On a rodless cylinder a neck travels along a slot that two strips, clipped together, keep closed. This part runs ahead of the neck and parts them. Datum: the neck's end face and the barrel's deck.

- Slot: 5 mm wide. Neck: 4 mm thick.
- Neck's keyhole: 3.5 mm across, centred 1.2 mm inside the end face and 2.4 mm below the deck, open toward the end.
- Saddle on top of the neck: ends flush with the neck's end face, its top 2.4 mm above the deck. The cover strip must pass over it.
- Both strips start to part 38 mm ahead of the neck.
- Cover strip above: the feet of its legs lie 1.8 mm below the deck and rise 5.3 mm over 52 mm, in two smooth arcs.
- Sealing strip below: its top lies 0.8 mm below the deck and falls 6.4 mm by the neck, in two smooth arcs.
- Runs unlubricated against both at up to 2 m/s, -30 to 80 °C.
- No separate fastener. 20,000 a year.

The two strip paths draw most of this part: a plough whose upper edge follows the cover strip's feet and whose lower edge stays 0.25 mm above the sealing strip. It reaches 24 mm ahead of the neck. It is about 9.5 mm tall at the neck and 1.1 mm at the rounded tip, so it enters where the strips have only just begun to part. At the neck its crest stands 2.6 mm above the deck, 0.2 mm higher than the saddle, and so carries the cover strip's feet over the saddle's edge.

Acetal slides on both plastics without oil. The thickness is 4 mm, level with the neck, which leaves 0.5 mm to each wall of the slot.

A round knob, 0.1 mm oversize, is pressed sideways into the keyhole. Once in the slot the part can shift 1 mm at most, far less than the 4 mm it would need to come out, so the barrel itself is the lock. A flat shape like this moulds simply, parted in its middle plane.

CAD program (CadQuery, mm):

```python
"""Strip separator. A plough in the slot: it unclips the cover strip from the sealing strip ahead of the neck.
Its crest stands above the saddle's edge and carries the cover strip over it.
Its knob is pressed sideways into the neck's keyhole; in use the slot's walls keep it there.
x runs ahead from the neck's middle, with the neck's end face at x = 18; z runs up, with the deck at z = 44."""

import cadquery as cq

END_TO_CARRIAGE = 100  # end face to the carriage's middle, at either end of the stroke
MID_Z = 24  # middle of the caps and of the barrel's outline
AXIS_Z = 28  # piston axis
CAP_L = 23
SPIGOT_L = 6
BARREL_H = 40
DECK_Z = MID_Z + BARREL_H / 2
COVER_T = 0.8
CLIP_H = 1
RIB_Z = DECK_Z - COVER_T
SEAL_WAVE = (-6.4, 18, 38)  # rise, half the level part, length of each ramp
COVER_WAVE = (5.3, 4, 52)  # R 129, which strains the legs' tips by 1%
STRIP_ROOM = 0.25  # round the strips where they run through the piston
PISTON_HALF = END_TO_CARRIAGE - CAP_L - SPIGOT_L
NECK_HALF = SEAL_WAVE[1]
SEPARATOR_T, SEPARATOR_X, SEPARATOR_GRIP = 4, 42, 0.1
KEYHOLE_D, KEYHOLE_X, KEYHOLE_Z = 3.5, NECK_HALF - 1.2, 41.6  # drilled across the neck, and open at its end
CEILING_Z = 50


def below_wave(z, shape):
    """All that lies under a strip's path, along the piston: level at z, with a wave of tangent arcs round x = 0."""
    rise, level, ramp = shape
    return (
        cq.Workplane("XZ")
        .moveTo(-PISTON_HALF, 0)
        .lineTo(-PISTON_HALF, z)
        .lineTo(-level - ramp, z)
        .tangentArcPoint((-level - ramp / 2, z + rise / 2), relative=False)
        .tangentArcPoint((-level, z + rise), relative=False)
        .lineTo(level, z + rise)
        .tangentArcPoint((level + ramp / 2, z + rise / 2), relative=False)
        .tangentArcPoint((level + ramp, z), relative=False)
        .lineTo(PISTON_HALF, z)
        .lineTo(PISTON_HALF, 0)
        .close()
        .extrude(SEPARATOR_T / 2, both=True)
    )


back = NECK_HALF
knob = (
    cq.Workplane("XZ")
    .moveTo(KEYHOLE_X, KEYHOLE_Z)
    .circle((KEYHOLE_D + SEPARATOR_GRIP) / 2)
    .extrude(SEPARATOR_T / 2, both=True)
)
plough = (
    cq.Workplane("XZ")
    .moveTo(back, AXIS_Z)
    .rect(SEPARATOR_X - back, CEILING_Z - AXIS_Z, centered=False)
    .extrude(SEPARATOR_T / 2, both=True)
    .intersect(below_wave(RIB_Z - CLIP_H - STRIP_ROOM / 2, COVER_WAVE))
    .cut(below_wave(RIB_Z + STRIP_ROOM, SEAL_WAVE))
    .faces(">X")
    .edges("|Y")
    .fillet(0.4)
    .union(knob)
)

result = plough
```
